In the cap of a 2,800 bar water swivel, a screwed plug must hold a carbide bush (7 x 11 mm) and the bronze ring round it (11 x 15 mm) against the full water pressure. Take the face they rest on as the datum and measure downward. There the cap has a step from 15 to 18.5 mm in diameter, then an M20 x 1.5 thread from 2.5 to 14 mm, and below it a drained room 28 mm across. A 7 mm stem spins through the middle at about 2,400 rpm, and widens at 22 mm. The bush leaks a few litres of water a minute, which must get past into the room. 100 are made each year.

Water pushes on everything between the 7 mm stem and the 15 mm bore: 138 mm² x 280 MPa = 39 kN. Under the bush alone the face bears about 310 MPa, which would crush 316 stainless. So I turn the plug from 420, then harden, temper and passivate it.

A plain nose, 18 mm across and 3 mm long, reaches past the thread and bottoms on the cap's step. That fixes where bush and ring sit, however hard the plug is tightened. About 11 mm of thread engage, and shear with roughly 120 MPa.

The bore is 7.5 mm. It clears the stem by 0.25 mm all round and lets the leak run down, yet still supports nearly the whole end of the bush; its upper edge is left sharp for that reason. At 19 mm long the plug ends 3 mm short of the stem's wider part. A slot 3 mm wide and 2 deep in the lower end drives it in.

The model, in CadQuery:

```python
"""Seal gland."""

import cadquery as cq

LEAD = 0.5  # lead-in chamfer

GLAND_THREAD = 20
GAP_BUSH = (7, 11, 16)
GLAND_L, GLAND_NOSE, GLAND_SLOT = 19, (18, 3), (3, 2)  # its nose bottoms on the cap's step, and takes 39 kN from the gap bush and the back-up ring

thread_r = GLAND_THREAD / 2
nose_r = GLAND_NOSE[0] / 2
bore_r = GAP_BUSH[0] / 2 + 0.25

GLAND_OUTSIDE = [
    (thread_r - LEAD, -GLAND_L),
    (thread_r, -GLAND_L + LEAD),
    (thread_r, -GLAND_NOSE[1] - LEAD),
    (thread_r - LEAD, -GLAND_NOSE[1]),
    (nose_r, -GLAND_NOSE[1]),
    (nose_r, 0),
]
GLAND_INSIDE = [(bore_r + LEAD, -GLAND_L), (bore_r, -GLAND_L + LEAD), (bore_r, 0)]

gland = (
    cq.Workplane("XZ")
    .polyline(GLAND_OUTSIDE + GLAND_INSIDE[::-1])
    .close()
    .revolve(360, (0, 0), (0, 1))
)
slot = (
    cq.Workplane("XY", origin=(0, 0, -GLAND_L))
    .box(40, *GLAND_SLOT, centered=(True, True, False))
)
gland = gland.cut(slot)  # drives it in

result = gland
```
